Each end of our sorting robot needs a glowing strip that shows its state, 2,000 a year. It fills the gap between lower shell and cover.

Datum: robot's centre at deck level, y toward the end, z up.

- **Lower shell:** top edge at z 96, reaching y 232 in the middle and x ±190 at the flanks; flank radius 1500, end radius 250, corner radius 106. A lip 3 mm high stands 2.8 mm inside this edge.
- **Cover:** lower edge at z 110, reaching y 227; its outline at that height is x ±188.5 at the flanks, with flank radius 1500, end radius 247, corners 100. The gap ends on both flanks at y 150 at z 96, leaning to y 154 at z 110.
- **Cover's bosses:** end at z 110, for 2.9 mm tapping screws from below, at (0, 206) and (±105.2, 179.8).
- **Lamp board:** 1.6 mm thick, 21 mm wide, curved, held by the same screws.

Leave the lip at least 1 mm for shrinkage. Indoor use, no load but knocks.

The strip must spread light and take knocks, so I mould it in white, translucent PC.

Its section is an upright wall with a shelf at the top. The wall is 2 to 3 mm thick. The shelf is 2.5 mm thick and about 31 mm deep in the middle. It lies under the cover's bosses and gives the lamp board a flat seat, so three 3.4 mm holes hold both.

The wall's inside opens toward the bottom. That lets the core draw straight out, and leaves about 1.3 mm between the wall and the lower shell's lip.

Outside, the band stands up to 1 mm proud of the lower shell and up to 2 mm proud of the cover. Small mismatches between three large mouldings then don't show as a gap. The raked ends have 0.3 mm play in the cover's notch.

The model, in FreeCAD:

```python
"""Light band."""

import math
import FreeCAD as App
import Part
from FreeCAD import Vector

FLANK_R = 1500
SEAM_Z = 96
BAND_Z = 110
SEAM = (SEAM_Z, 190, 232, 250, 106)
WALL = 2.5
BAND_INSET = 1.2
BAND_ROWS = [(SEAM_Z, 190.5, 233, 251, 106), (103, 190, 232, 250, 105), (BAND_Z, 189, 229, 248, 101)]
BAND_END, BAND_RAKE, BAND_PLAY = 150, 4, 0.3
SHELF_W = 34  # from the lower shell's top edge in to the shelf's inner edge
LAMP_CENTRE = SEAM[2] - SEAM[3]
LAMP_SCREW_R = 224
LAMP_SCREW_ANGLES = (-28, 0, 28)
CLEAR = {2.5: 2.7, 3: 3.4, 4: 4.5, 5: 5.5}


def polar(r, degrees):
    return Vector(r * math.cos(math.radians(degrees)), r * math.sin(math.radians(degrees)), 0)


def meet(a, ra, b, rb):
    """The point at ra from a and rb from b, left of the line from a to b."""
    way, far = (b - a).normalize(), (b - a).Length
    along = (ra ** 2 - rb ** 2 + far ** 2) / (2 * far)
    return a + way * along + Vector(-way.y, way.x, 0) * math.sqrt(ra ** 2 - along ** 2)


LAMP_SCREWS = [polar(LAMP_SCREW_R, 90 + angle) for angle in LAMP_SCREW_ANGLES]
BAND_SCREWS = [p + Vector(0, LAMP_CENTRE, 0) for p in LAMP_SCREWS]


def plan(row, inset=0.0, z=None):
    """Plan outline of a row: bowed flanks and ends, joined by round corners."""
    w, l, end_r, r, flank_r = (v - inset for v in (*row[1:], FLANK_R))
    z = row[0] if z is None else z
    flank, end = Vector(w - flank_r, 0, 0), Vector(0, l - end_r, 0)
    centre = meet(flank, flank_r - r, end, end_r - r)
    to_a, to_b = (centre - flank).normalize(), (centre - end).normalize()
    a, b = centre + to_a * r, centre + to_b * r
    mid = centre + (to_a + to_b).normalize() * r
    points = []
    for s in (1, -1):
        points += [
            Vector(s * a.x, -s * a.y, z),
            Vector(s * w, 0, z),
            Vector(s * a.x, s * a.y, z),
            Vector(s * mid.x, s * mid.y, z),
            Vector(s * b.x, s * b.y, z),
            Vector(0, s * l, z),
            Vector(-s * b.x, s * b.y, z),
            Vector(-s * mid.x, s * mid.y, z),
        ]
    points.append(points[0])
    return Part.Wire([Part.Arc(*points[i:i + 3]).toShape() for i in range(0, len(points) - 1, 2)])


def hull(rows):
    """A smooth body through the rows."""
    return Part.makeLoft([plan(row) for row in rows], True)


def band_zone(play=0.0):
    """The notch of the cover that the front band fills."""
    corners = [
        (BAND_END + play - BAND_RAKE, 2 * SEAM_Z - BAND_Z),
        (400, 2 * SEAM_Z - BAND_Z),
        (400, BAND_Z),
        (BAND_END + play + BAND_RAKE, BAND_Z),
    ]
    outline = Part.makePolygon([Vector(-400, y, z) for y, z in corners + corners[:1]])
    return Part.Face(outline).extrude(Vector(800, 0, 0))


band = hull(BAND_ROWS)
band = band.cut(Part.makeLoft([plan(SEAM, BAND_INSET, SEAM_Z - 1), plan(BAND_ROWS[-1], BAND_INSET, BAND_Z - WALL)], True))
band = band.cut(Part.Face(plan(SEAM, SHELF_W)).extrude(Vector(0, 0, BAND_Z)))
band = band.common(band_zone(BAND_PLAY))
for p in BAND_SCREWS:
    band = band.cut(Part.makeCylinder(CLEAR[3] / 2, 3 * WALL, p + Vector(0, 0, BAND_Z - 2 * WALL)))

result = band
Part.show(result)
```
